Background: in a robot's base, a motor beside the axis drives a hollow gear shaft through one spur pair. This is the larger gear. Datum: the shaft's flange face at z 0, mm.
- Shaft: 150 flange with six M6 threads on a 130 circle; a 100.94 pilot up to z 30. Above it sits a ball bearing with a 100 bore, pressed onto a 100.01 seat. Its inner ring needs a shoulder at z 30.
- Pinion: 31 teeth, module 2, 20° pressure angle, 150 from the axis, teeth from z −1.5 to 25.5.
- Pinion torque 42 N m rated and 105 at peak, at up to 3,000 rpm, in grease.
- Chamber: 256 diameter, roof at z 30.
- The shop hobs teeth but can't grind them.
- One per robot, 600 robots a year.

The centre distance fixes the teeth: 2 × 150 / 2 − 31 = 119. The tip diameter is 242 mm, which leaves 7 mm to the chamber's wall.

The pinion pushes with 42 / 0.031 = 1,355 N on a 24 mm face. That is about 500 MPa on the flanks, and about 790 at peak, too much for soft steel. Quenching would distort teeth that can't be ground afterwards. So the wheel is tempered 42CrMo4, hobbed to size and nitrided 0.3 mm deep to 55 HRC. The bore is ground last, true to the teeth.

The bore is 101 mm, so the wheel passes over the bearing's seat before it reaches the pilot. A collar rises to z 30 and gives the inner ring its shoulder. Six M6 screws sit in counterbores; at 14 kN each and a friction of 0.12 they carry 655 N m, against 403 at peak.

CAD program (build123d, mm):

```python
"""J1 wheel."""

import math
from collections import namedtuple
from build123d import *

STOCK = 4  # on the machined faces of castings
LEAD = 1  # lead-in chamfer of seats
PITCH = {3: 0.5, 4: 0.7, 5: 0.8, 6: 1, 8: 1.25, 10: 1.5, 12: 1.75, 16: 2, 20: 2.5}
CLEAR = {3: 3.4, 4: 4.5, 5: 5.5, 6: 6.6, 8: 9, 10: 11, 12: 13.5, 16: 17.5}
SINK = {5: 10, 6: 11, 8: 15, 10: 18, 12: 20, 16: 26}
TOOLING_D, TOOLING_SINK = 8.5, 18
WAY = {"+X": Vector(1, 0, 0), "-X": Vector(-1, 0, 0), "+Y": Vector(0, 1, 0), "-Y": Vector(0, -1, 0), "+Z": Vector(0, 0, 1), "-Z": Vector(0, 0, -1)}
CRANKS = (0, 120, 240)
Stage = namedtuple("Stage", "pinion wheel width hub pcd flange bearing tube tube_bore tube_length tube_flange tube_pcd")
MODULE, BACKLASH = 2, 0.08
S1 = Stage(pinion=31, wheel=119, width=24, hub=52, pcd=130, flange=150, bearing=(100, 125, 13), tube=80, tube_bore=70, tube_length=232, tube_flange=114, tube_pcd=99)
WHEEL_SCREWS = range(0, 360, 60)


def outline(corners, plane=Plane.XY):
    """A polygon of (u, v) or (u, v, radius) corners."""
    with BuildSketch() as sketch:
        area = sum(a[0] * b[1] - a[1] * b[0] for a, b in zip(corners, [*corners[1:], corners[0]]))
        Polygon(*[c[:2] for c in (corners if area > 0 else corners[::-1])], align=None)
        for u, v, radius in (c for c in corners if len(c) > 2 and c[2]):
            fillet(sketch.vertices().sort_by_distance((u, v, 0))[0], radius)
    return plane * sketch.sketch


def turned(corners, plane=Plane.XY):
    """A body of (radius, z) corners, revolved about the plane's normal."""
    with BuildPart() as body:
        revolve(outline(corners, Plane.XZ), Axis.Z)
    return plane * body.part


def ring(outside, bore, z0, z1, plane=Plane.XY):
    return turned([(bore / 2, z0), (outside / 2, z0), (outside / 2, z1), (bore / 2, z1)], plane)


def oblong(u, v, length, width, radius=0):
    return [(u + a * length / 2, v + b * width / 2, radius) for a, b in ((-1, -1), (1, -1), (1, 1), (-1, 1))]


def wall(corners, axis, start, end, edge=0, taper=0):
    """An outline drawn across an axis (X: y, z; Y: x, z; Z: x, y) and extruded along it, with its rims rounded."""
    plane = {"X": Plane.YZ.offset(start), "Y": Plane.XZ.offset(-start), "Z": Plane.XY.offset(start)}[axis]
    with BuildPart() as body:
        extrude(outline(corners, plane), abs(end - start), dir=WAY[("+" if end > start else "-") + axis], taper=taper)
        if edge:
            faces = body.faces().sort_by(getattr(Axis, axis))
            fillet(faces[0].edges() + faces[-1].edges(), edge)
    return body.part


def polar(radius, angle):
    return radius * math.cos(math.radians(angle)), radius * math.sin(math.radians(angle))


def spots(plane, points, z=0):
    return [plane.from_local_coords((u, v, z)) for u, v in points]


def circle_of(plane, pcd, angles, z=0):
    return spots(plane, [polar(pcd / 2, a) for a in angles], z)


Flat = namedtuple("Flat", "name way at size height radius turn cored", defaults=(2 * STOCK + 2, 11, 0, False))  # an oblong pad or pocket
Groove = namedtuple("Groove", "name way at length d height turn")  # the way of a T-slot cutter along a pocket's wall
Seat = namedtuple("Seat", "name way at d height bore cored fit", defaults=(0, False, False))  # a round recess; bore: what is open in its floor
Back = namedtuple("Back", "name way at d bore height")  # a flange's far face
Holes = namedtuple("Holes", "name way points d depth kind", defaults=("drill",))  # drill, point (blind), sink, bore, ream, tap; the last two also "through"


def facing(way, at=(0, 0, 0)):
    return Plane(at, WAY["+Y" if "X" in way else "+X"], WAY[way]) if isinstance(way, str) else Plane(at, z_dir=way)


def tap_drill(h):
    """Diameter and full depth of the hole that is drilled before tapping or reaming."""
    if "ream" in h.kind:
        return round(h.d - 0.2, 1), h.depth + 0.5 * (h.kind == "ream")
    return round(h.d - PITCH[h.d], 2), h.depth + (3 * PITCH[h.d] if h.kind == "tap" else 0)


def cutters(f):
    if isinstance(f, Holes):
        corners = [(0, 0.5), (f.d / 2, 0.5), (f.d / 2, -f.depth), (0, -f.depth)]
        if f.kind == "bore":
            corners[1:2] = [(f.d / 2 + LEAD + 0.5, 0.5), (f.d / 2, -LEAD)]
        if f.kind == "point":
            corners[3] = (0, -f.depth - 0.3 * f.d)
        if f.kind in ("tap", "ream"):
            d, depth = tap_drill(f)
            corners[3:] = [(d / 2, -f.depth), (d / 2, -depth), (0, -depth)]
        hole = turned(corners)
        return [facing(f.way, p) * hole for p in f.points]
    plane = facing(f.way, f.at)
    if isinstance(f, Flat):
        return [plane.location * Rot(0, 0, f.turn) * wall(oblong(0, 0, *f.size, f.radius), "Z", 0, f.height)]
    if isinstance(f, Groove):
        with BuildPart() as groove:
            with BuildSketch():
                SlotOverall(f.length, f.d, rotation=90 + f.turn)
            extrude(amount=f.height)
        return [plane * groove.part]
    if isinstance(f, Back):
        return [ring(f.d + 4 * STOCK, f.bore, -f.height, 0, plane)]
    if isinstance(f, Seat) and f.fit:
        return [turned([(0, 0), (f.d / 2, 0), (f.d / 2, f.height - LEAD), (f.d / 2 + LEAD, f.height), (0, f.height)], plane)]
    return [ring(f.d, 0, 0, f.height, plane)]


def machine(features):
    """Cuts the features from the part that is being built."""
    add([cutter for f in features for cutter in cutters(f)], mode=Mode.SUBTRACT)


def tooling_holes(way, points, depth, sunk=0):
    # For the screws that hold the piece on the fixture plate
    return [Holes("tooling heads", way, points, TOOLING_SINK, sunk, "point")] * bool(sunk) + [Holes("tooling holes", way, points, TOOLING_D, depth)]


def gear_outline(teeth):
    """Involute teeth of 20 degrees, the first on +X."""
    pitch, pressure = MODULE * teeth / 2, math.radians(20)
    base, root, tip = pitch * math.cos(pressure), pitch - 1.25 * MODULE, pitch + MODULE

    def half(radius):
        roll = math.acos(min(base / radius, 1))
        return math.degrees((math.pi * MODULE / 2 - BACKLASH) / (2 * pitch) + math.tan(pressure) - pressure - math.tan(roll) + roll)

    low = max(base, root)
    with BuildSketch() as sketch:
        with BuildLine():
            edges = []
            for middle in (k * 360 / teeth for k in range(teeth)):
                for side in (-1, 1):
                    edges.append(Edge.make_three_point_arc(*(polar(r, middle + side * half(r)) for r in (low, pitch, tip))))
                    if root < low:
                        edges.append(Edge.make_line(*(polar(r, middle + side * half(low)) for r in (root, low))))
                edges.append(Edge.make_three_point_arc(*(polar(tip, middle + side * half(tip)) for side in (-1, 0, 1))))
                edges.append(Edge.make_three_point_arc(*(polar(root, middle + a) for a in (half(low), 180 / teeth, 360 / teeth - half(low)))))
            add(edges)
        make_face()
    return sketch.sketch


WHEEL_GRIP, WHEEL_HUB, WHEEL_STEP = 13, 6, 1  # the step lets the wheel pass over the bearing's seat


def wheel_profile(s):
    bore, tip, top = (s.bearing[0] + WHEEL_STEP) / 2, MODULE * (s.wheel + 2) / 2, s.width + WHEEL_HUB
    return [(bore + 0.5, 0), (tip, 0), (tip, s.width), (bore + 5, s.width), (bore + 2.5, top), (bore + 0.5, top), (bore, top - 0.5), (bore, 0.5)]


def wheel_cuts(s):
    return [Holes("screw heads", "+Z", circle_of(Plane.XY, s.pcd, WHEEL_SCREWS, s.width), SINK[6], s.width - WHEEL_GRIP, "sink"),
            Holes("screw holes", "+Z", circle_of(Plane.XY, s.pcd, WHEEL_SCREWS, WHEEL_GRIP), CLEAR[6], WHEEL_GRIP),
            *tooling_holes("+Z", circle_of(Plane.XY, MODULE * s.wheel - 34, CRANKS, s.width), s.width)]


s = S1

with BuildPart() as gear:
    add(turned(wheel_profile(s)))
    extrude(gear_outline(s.wheel), s.width + WHEEL_HUB, mode=Mode.INTERSECT)
    machine(wheel_cuts(s))

result = gear.part
```
